A robot's goods compartment is an open-topped ABS tub. It needs a lid that stays on for good and keeps fingers and goods away from the frame above.

Datum: x rearward, y from the tub's centreline, z from the tub's underside.

- The rim is at z = 204, with a wall of about 3 mm. Its outer edge lies at y = ±148.7 and x = 218.7, with rear corner radii of 35.7.
- In front, a sheet closes the tub; its rear face is at x = −238.
- The next structure above begins at z = 209. Over the lower compartment, four M4 screw ends stick out of it, down to z = 207, at x = −170 and 130, y = ±60.
- Above the upper of two such compartments, four M4 screws at x = ±25, y = ±122, with heads 7.6 mm across, must be reachable from inside the compartment. Their openings are closed later with 24 mm stick-on caps.
- It carries only its own weight. Surfaces are wiped clean.
- Two per robot, both alike, 300 a year.

Only 5 mm are free above the rim, and 3 mm under the screw ends, and the lid carries nothing, so a flat sheet will do. I use 2 mm ABS, the tub's own material, which bonds well to it. With a 0.15 mm glue line the lid ends at z = 206.15 and leaves almost 3 mm to the structure above and 0.85 mm to its screw ends.

Across the tub, a strip of it sags by about 1.4 mm under its own weight, which nobody will notice.

The outline follows the rim's outer edge, so the whole wall thickness serves as bonding land. The front edge is straight and stops a glue line short of the front sheet.

Four 16 mm holes lie under the screws. They pass head and key with room to spare, and leave the 24 mm caps a 4 mm ring to stick to. CNC routing makes outline and holes in one go; a laser would leave a melted bead on the ABS, right on the bonding land, and give off toxic fumes.

CAD program (build123d, mm):

```python
"""Liner roof, the tub's lid. x and y are the brief's; z = 0 is the lid's underside, 204.15 above the tub's."""

import math
from build123d import *

Z = Vector(0, 0, 1)
SIDES = LEFT, RIGHT = (-1, 1)
CUT = Mode.SUBTRACT
BOND = 0.15  # glue line


def corners(x, y, at=(0, 0)):
    return [(at[0] + i * x, at[1] + j * y) for j in SIDES for i in SIDES]


SECTION = 20
POST_XS = (-233, 238)
FASCIA_T = 3
FASCIA_X = POST_XS[0] - SECTION / 2 - FASCIA_T
GASKET_GAP = 3  # room for a foam gasket in front of the tub's front sheet
LINER_BACK = 208
LINER_Y = 138
LINER_H = 204
LINER_DRAFT = 3
LINER_X = FASCIA_X + FASCIA_T + GASKET_GAP
LINER_SHEET = 2
ACCESS_D = 16
DOME_SCREWS = corners(25, 122)


def facing(point, way, across=None):
    """A place whose z points that way."""
    return Location(Plane(origin=point, x_dir=across, z_dir=way))


def block(xs, ys, zs, mode=Mode.ADD):
    with Locations((sum(xs) / 2, sum(ys) / 2, sum(zs) / 2)):
        Box(*(abs(b - a) for a, b in (xs, ys, zs)), mode=mode)


def rods(d, points, start, end, axis=Z, mode=Mode.ADD):
    """Cylinders along an axis; the points give the two other coordinates."""
    k = list(axis).index(1)
    with Locations(*[facing((*p[:k], (start + end) / 2, *p[k:]), axis) for p in points]):
        Cylinder(d / 2, abs(end - start), mode=mode)


def holes(d, points, start, end, axis=Z):
    rods(d, points, start, end, axis, CUT)


def span(size, middle=0):
    return middle - size / 2, middle + size / 2


LINER_R, LINER_LEAN = 25, math.tan(math.radians(LINER_DRAFT))

out = LINER_H * LINER_LEAN
with BuildPart() as roof:
    block((LINER_X + LINER_SHEET + BOND, LINER_BACK + out), span(2 * (LINER_Y + out)), (0, LINER_SHEET))
    fillet(roof.edges().filter_by(Axis.Z).group_by(Axis.X)[-1], LINER_R + out)
    holes(ACCESS_D, DOME_SCREWS, 0, LINER_SHEET)

result = roof.part
```
